A small robot arm has a turning shoulder with a fork. In the fork's floor is a 90 mm round window, through which fitters reach the base joint's screws and cables. This part closes it. The datum is the window's centre on the floor; X is forward.

- Keep dropped screws and dirt out of the window, and come off for service.
- The floor has M3 threads, 8 mm deep, at (±59, ±27) and (±33, ±50) mm.
- The upper arm swings just above: stay below 25 mm over the floor.
- The fork's right cheek stands 63 mm from the middle. On the left the milled floor ends 56 mm from it, at a 2 mm step, and the left cheek curves up just beyond.
- It carries no load beyond a hand or a tool resting on it.
- Dry indoor air; 150 a year.

The job is to cover a 90 mm hole under a moving arm, with hardly any load. At 150 a year a mould wouldn't pay, so I print the cover in PA12 powder and paint it.

The eight threads set the outline: an octagon 128 mm long and 110 mm wide, with 3 mm corners. That puts material round every screw and stays clear of the fork's sides. The rim is 8 mm thick, with plain 3.4 mm holes.

Inside the rim the cover rises as a hollow hat with sloping sides and a 3 mm top. This is stiffer than a flat sheet of the same thickness when someone leans on it. The hat is 24 mm high, 1 mm under the limit. Its sides start about 6 mm from the corner screws, which leaves room for 7 mm washers. The underside is open over about 105 × 87 mm.

CAD program (CadQuery, mm):

```python
"""Floor cover."""

import cadquery as cq

COVER_WALL = 3
CLEARANCE = {3: 3.4, 4: 4.5, 5: 5.5, 6: 6.6, 8: 9}
FLOOR_COVER = [(64, 30), (36, 55), (-36, 55), (-64, 30)]
FLOOR_SCREWS = [(59, 27), (33, 50), (-33, 50), (-59, 27)]
FLOOR_COVER_HEIGHT = 24


def both_sides(points):
    return [*points, *((x, -y) for x, y in reversed(points))]


def outline(inset, z):
    long, wide = FLOOR_COVER[0][0], FLOOR_COVER[1][1]
    centres = [(x * (1 - (inset + 3) / long), y * (1 - (inset + 3) / wide)) for x, y in both_sides(FLOOR_COVER)]
    return cq.Workplane("XY", origin=(0, 0, z)).polyline(centres).close().offset2D(3)


def lofted(*sections):
    return cq.Workplane(obj=cq.Solid.makeLoft([s.val() for s in sections], True))


screw_holes = (
    cq.Workplane("XY")
    .pushPoints(both_sides(FLOOR_SCREWS))
    .circle(CLEARANCE[3] / 2)
    .extrude(8)
)

cover = (
    outline(0, 0)
    .extrude(8)
    .union(lofted(outline(10, 7), outline(16, FLOOR_COVER_HEIGHT)))
    .cut(lofted(outline(11, -1), outline(18, FLOOR_COVER_HEIGHT - COVER_WALL)))
    .cut(screw_holes)
)

result = cover
```
